A setter turns a long steel rod to lock the stamper in a disc mould. This bearing supports the rod where it leaves the mould's plate, and stops it from moving outward. Depths are from the plate's end face.
- Hole in the plate: M20 × 1.5 thread to 12.7 mm, then 18.5 mm across to a floor at 16 mm. A 15.5 mm bore goes on from there.
- The rod is put in first, from outside. Its 15 mm shank ends in a shoulder at 16.2 mm; from there outward it is 9.95 mm across, with a 0.5 mm radius at the shoulder's root.
- A 20 mm ratchet wheel turns with the rod, 0.5 mm outside the end face.
- Locking turns the rod clockwise, seen from outside, with at most 5 N m. The 45° teeth of its 12.73 mm pinion then push it outward with 5 / 0.00636 = 790 N.
- About nine turns to unlock and nine to lock at each stamper change, on a grease film, at up to 120 °C.
- Quantity: 40 a year.

The rod pushes this bearing out of its hole, so a press fit alone would be a poor hold. The bush is screwed in instead, and as locking turns the rod clockwise, friction at the shoulder tightens the right-hand thread.

Tin bronze CuSn12 runs against the steel rod with little grease. It is turned and threaded from bar.

The bush is 16 mm long: it bottoms on the hole's floor and ends flush with the plate, clear of the ratchet wheel. The first 4 mm are a plain 18 mm nose, because the hole has no thread over its last 3.3 mm. The other 12 mm carry the M20 × 1.5 thread.

The 10 mm bore gives the rod 0.05 mm of play. The inner end is the thrust face. The bore's chamfer is 0.6 mm there, because the radius at the root of the rod's shoulder reaches 10.95 mm across. A chamfer of 0.4 mm, as on the other edges, would end at 10.8 mm, and the bush's edge would ride on the radius, up to 0.01 mm short of the shoulder. Between the chamfers of bore and shoulder, 11.2 to 14.2 mm across, the face bears on 60 mm², so 790 N gives 13 N/mm². A slot 3 mm wide and 2 mm deep across the outer end takes a forked driver, which straddles the rod where it stands 27.5 mm out of the plate.

The model, in build123d:

```python
"""Outer rod bush. z = 0 is its inner end, 16 mm deep in the plate; z points outward, to the plate's end face."""

from math import radians, tan
from build123d import *

FRONT = (0, 0, 1)
TOP = (0, 1, 0)
BOTTOM = (0, -1, 0)
FAR = (1, 0, 0)
THREADS = {"M4": (4, 0.7, 3.3), "M5": (5, 0.8, 4.2), "M6": (6, 1, 5), "M8": (8, 1.25, 6.8), "M8x1": (8, 1, 7),
           "M10": (10, 1.5, 8.5), "M12": (12, 1.75, 10.2), "M16": (16, 2, 14), "M20x1.5": (20, 1.5, 18.5),
           "M30x1.5": (30, 1.5, 28.5), "R1/8": (9.73, 0.907, 8.8), "R1/4": (13.16, 1.337, 11.8), "R3/8": (16.66, 1.337, 15)}

class Slots:
    def __init__(self, name, side, runs, width, depth, radius):
        self.name, self.side, self.runs = name, side, runs
        self.width, self.depth, self.radius = width, depth, radius


class Turned:
    def __init__(self, outside, inside=(), grooves=(), sharp=()):
        self.outside, self.inside, self.grooves, self.sharp = outside, inside, grooves, sharp


def level(points, z):
    return [(u, v, z) for u, v in points]


EDGE = 0.4
ROOT = 0.5
ROD_BUSH_L = 16
# The bore's inner chamfer clears the radius at the root of the rod's shoulder
OUTER_ROD_BUSH = Turned([(18, 4), (20, ROD_BUSH_L)], [(11.2, 0.6, 10), (10, ROD_BUSH_L)], sharp=[4])
ROD_BUSH_SLOTS = [Slots("driver slot", FRONT, [level([(-12, 0), (12, 0)], ROD_BUSH_L)], 3, 2, 1.3)]
DOWN = (Align.CENTER, Align.CENTER, Align.MAX)


def contour(steps):
    """Radius and z along a row of steps."""
    points, z = [], 0
    for d, end, *cone in steps:
        points += [(d / 2, z), ((cone[0] if cone else d) / 2, end)]
        z = end
    return list(dict.fromkeys(points))


def half_section(piece):
    """A turned piece as (radius, z, is a root). Square edges are chamfered and roots rounded, unless they stay sharp."""
    points = contour(piece.outside) + contour(piece.inside or [(0, piece.outside[-1][1])])[::-1]
    section = []
    for before, point, after in zip(points[-1:] + points, points, points[1:] + points[:1]):
        back, ahead = Vector(before) - point, Vector(after) - point
        eased = point[0] > 3 and point[1] not in piece.sharp and min(back.length, ahead.length) > 0.9
        turn = ahead.normalized().cross(back.normalized()).Z * eased
        if turn > 0.999:
            section += [(p.X, p.Y, False) for p in (way.normalized() * EDGE + point for way in (back, ahead))]
        else:
            section.append((*point, turn < -0.999))
    return section


def facing(point, side):
    """A place whose z points to that side and whose y points up, where it can."""
    across = FAR if side in (TOP, BOTTOM) else Vector(TOP).cross(Vector(side))
    return Plane(point, across, side).location


def drill(rows):
    """Cuts holes into the piece that is being built."""
    for hole in rows:
        with Locations(*[facing(point, hole.side) for point in hole.places]):
            Cylinder(hole.d / 2, hole.depth, align=DOWN, mode=Mode.SUBTRACT)
            if not hole.flat:
                with Locations((0, 0, -hole.depth)):
                    Cone(0, hole.d / 2, hole.d / 2 * tan(radians(20)), align=DOWN, mode=Mode.SUBTRACT)
            if hole.thread:
                Cylinder(THREADS[hole.thread][0] / 2, hole.tapped, align=DOWN, mode=Mode.SUBTRACT)
            if hole.cbore:
                Cylinder(hole.cbore[0] / 2, hole.cbore[1], align=DOWN, mode=Mode.SUBTRACT)
            if hole.csink:
                Cone(0, hole.csink / 2, hole.csink / 2, align=DOWN, mode=Mode.SUBTRACT)


def slot(rows):
    """Cuts slots and pockets into the piece that is being built."""
    for row in rows:
        for start, end in row.runs:
            run = Vector(end) - start
            with BuildSketch(Plane(run / 2 + start, run, row.side)) as pocket:
                RectangleRounded(run.length, row.width, row.radius)
            extrude(pocket.sketch, -row.depth, mode=Mode.SUBTRACT)


piece = OUTER_ROD_BUSH
holes = ()
slots = ROD_BUSH_SLOTS

section = half_section(piece)
with BuildPart() as part:
    with BuildSketch(Plane.XZ) as profile:
        Polygon(*[(r, z) for r, z, _ in section], align=None)
        for r, z, root in section:
            if root:
                fillet(profile.vertices().sort_by_distance((r, z))[0], ROOT)
        for d, z, width in piece.grooves:
            with Locations((d / 2, z)):
                Rectangle(d, width, align=Align.MIN, mode=Mode.SUBTRACT)
    revolve(axis=Axis.Z)
    slot(slots)
    drill(holes)

result = part.part
```
